When a robot arm turns too far about its upright axis, this part strikes the dog of a sliding stop. It turns with the reducer's case. Radii are from the axis.

- It lies under the reducer's rim, which is 32 mm thick with an outer radius of 200 mm. Inside a radius of 172 the case projects downward.
- It shares four of the rim's M10 screws, at radius 186, 22.5 degrees apart. They come from below, are 60 mm long and need 18 mm of thread in the casting above.
- The dog is 30 mm wide with parallel sides, and spans radii 216 to 236. It covers heights from 0 to 20 mm below the rim.
- Contact comes when the two centre lines are 8 degrees apart, from either side, and must be flat.
- Crash force: 75 kN at radius 226.
- Thirty machines a year, one each.

Everything lies in one plane, so the lug is laser-cut from 20 mm S355, the full height of the dog.

Its body is part of a ring, from radius 174 to 215 and 40 degrees to each side. That clears the case by 2 mm and the dog by 1, and it takes in all four screws. A short finger reaches out to radius 236. Its flanks are angled for contact at 8 degrees, so they meet the dog flat, and the finger widens outward.

With the body so close behind the dog, the lever is only 11 mm. The root is 30 mm wide: 75,000 x 11 / (20 x 30² / 6) = 275 MPa, under the 345 that S355 yields at in this thickness.

The screw heads sink 10 mm, so 60 - 10 - 32 = 18 mm reaches the casting. In a crash the screws carry 75 x 226 / 186 = 91 kN, about 390 MPa of shear each, which class 12.9 takes.

CAD program (CadQuery, mm):

```python
"""A1 stop lug. Lies under the A1 reducer's rim, on four of its screws. Drawn upside down about the arm's upright axis: z = 0 lies against the rim, and z runs down from it."""

import math
import cadquery as cq

CLEAR = {3: 3.4, 4: 4.5, 5: 5.5, 6: 6.6, 8: 9, 10: 11, 12: 13.5, 20: 22}  # ISO 273 medium
COUNTERBORE = {3: 6, 4: 8, 5: 10, 6: 11, 8: 15, 10: 18, 12: 20, 20: 33}
STOP_MEET = 8
DOG_R = 216
DOG_T = 20
DOG_W = 30
STOP_LUG_T = 20
STOP_LUG_R = DOG_R - 1
A1_PCD, A1_SCREWS, A1_SCREW = 372, 16, 10
A1_LUG_R, A1_LUG_ARC, A1_LUG_SCREWS = 174, 40, 4


def sector(radii, angle):
    """Part of a ring, that many degrees to each side of +x."""
    inner, outer = radii
    c, s = math.cos(math.radians(angle)), math.sin(math.radians(angle))
    return (
        cq.Workplane("XY")
        .moveTo(inner * c, -inner * s)
        .lineTo(outer * c, -outer * s)
        .threePointArc((outer, 0), (outer * c, outer * s))
        .lineTo(inner * c, inner * s)
        .threePointArc((inner, 0), (inner * c, -inner * s))
        .close()
    )


def lug_finger():
    """Its flanks lie flat on the dog when they meet it."""
    meet = math.radians(STOP_MEET)
    half = [(x, x * math.tan(meet) - DOG_W / 2 / math.cos(meet)) for x in (STOP_LUG_R - 10, DOG_R + DOG_T)]
    return cq.Workplane("XY").polyline([(x, -y) for x, y in half] + half[::-1]).close()


pitch = 360 / A1_SCREWS

lug = (
    sector((A1_LUG_R, STOP_LUG_R), A1_LUG_ARC)
    .extrude(STOP_LUG_T)
    .edges("|Z")
    .fillet(4)
    .union(lug_finger().extrude(STOP_LUG_T))
    .copyWorkplane(cq.Workplane("XY", origin=(0, 0, STOP_LUG_T)))
    .polarArray(A1_PCD / 2, -(A1_LUG_SCREWS - 1) / 2 * pitch, pitch, A1_LUG_SCREWS, fill=False)
    .cboreHole(CLEAR[A1_SCREW], COUNTERBORE[A1_SCREW], A1_SCREW)
)

result = lug
```
